This is the motor's half of a plug-in coupling. It goes on the motor's plain 8 mm shaft at the bench; on site the motor is then pushed into place blind and must engage, and pull out again, with no tool reaching the coupling.

Measure from the coupling disc's face toward the motor. The disc is acetal, 20 mm outside with a 9.5 mm hole, and its face has a slot 4.03 wide and 2.8 deep right across. The motor shaft reaches into the hole. The motor's centring pilot begins 13.2 mm from the datum. The bore round the coupling is 38 mm.

Working torque is 0.6 N m, reversing every stroke, and 1 N m at a stall; speed is 1,240 rpm. It must not slip or mark the shaft. 1,500 a year.

A set screw would mark the shaft and work loose under reversing torque, so the hub is slit and clamps all round. An M3 screw crosses the 2 mm slit 6.8 mm from the middle, with its head partly sunk into the 20 mm body; it reaches 11.5 mm from the middle, well clear of the 38 mm bore. With 1.5 kN in the screw and a friction of 0.15, the grip is 1,500 x 0.15 x 8 mm = 1.8 N m, against 1 N m at a stall.

The body is 12.5 mm long, nearly all the room there is, for the longest grip. The bore is 8.02 mm.

Toward the disc stand two lugs, 4 mm wide and 2.5 high, with 9.5 mm free between them for the shaft. They slide into the slot as the motor goes home, with only 0.03 mm of play, because play here shows at every reversal. Square tips would have to meet the slot blind within 0.015 mm to either side, or they would butt on the disc. So the long edges of both tips have a chamfer of 0.8 mm x 45°. The lugs then find the slot from 0.8 mm off, while the motor is pushed lightly and the driven shaft is turned until they drop in. That leaves 2.5 - 0.2 - 0.8 = 1.5 mm of full flank in the slot, with about 9 N/mm² on the acetal at a stall, which it bears.

C45 bar is turned and bored, then the lugs, their chamfers, screw hole and slit are milled.

The model, in FreeCAD:

```python
"""Coupling hub. Clamped on the motor's shaft; z from its face toward the disc, the motor above. That face stands 0.2 mm from the disc's."""

import FreeCAD as App
import Part
from FreeCAD import Vector

HUB_D = 20
JAW_W, JAW_H, JAW_EYE = 4, 2.5, 9.5   # tongues, and the room round the motor's shaft
JAW_LEAD = 0.8                    # chamfer on the tips' long edges, to find the disc's slot blind
HUB_L, SLIT = 12.5, 2
CLAMP_Y, CLAMP_Z = 6.8, 6         # its screw M3: beside the motor's shaft, and from the hub's face
MOTOR_SHAFT_D = 8


def tongue(z, turn=0):
    """Two lugs of an Oldham coupling, from z upward, clear of the motor's shaft; here z is at their tips."""
    w = JAW_W / 2
    profile = [
        (-w + JAW_LEAD, z),
        (w - JAW_LEAD, z),
        (w, z + JAW_LEAD),
        (w, z + JAW_H),
        (-w, z + JAW_H),
        (-w, z + JAW_LEAD),
    ]
    points = [Vector(-HUB_D, y, h) for y, h in profile]
    bar = Part.Face(Part.makePolygon(points + points[:1])).extrude(Vector(2 * HUB_D, 0, 0))
    bar.rotate(Vector(0, 0, 0), Vector(0, 0, 1), turn)
    ring = Part.makeCylinder(HUB_D / 2, JAW_H, Vector(0, 0, z))
    ring = ring.cut(Part.makeCylinder(JAW_EYE / 2, JAW_H, Vector(0, 0, z)))
    return ring.common(bar)


p = Part.makeCylinder(HUB_D / 2, HUB_L)
p = p.fuse(tongue(-JAW_H, 90))
p = p.cut(Part.makeCylinder(MOTOR_SHAFT_D / 2 + 0.01, HUB_L))
p = p.cut(Part.makeBox(HUB_D, SLIT, HUB_L, Vector(0, -SLIT / 2, 0)))

down = Vector(0, -1, 0)
p = p.cut(Part.makeCylinder(1.5, HUB_D, Vector(CLAMP_Y, HUB_D / 2, CLAMP_Z), down))
p = p.cut(Part.makeCylinder(1.7, HUB_D, Vector(CLAMP_Y, 0, CLAMP_Z), down))
p = p.cut(Part.makeCylinder(3, HUB_D, Vector(CLAMP_Y, -3.4, CLAMP_Z), down))

result = p
Part.show(result)
```
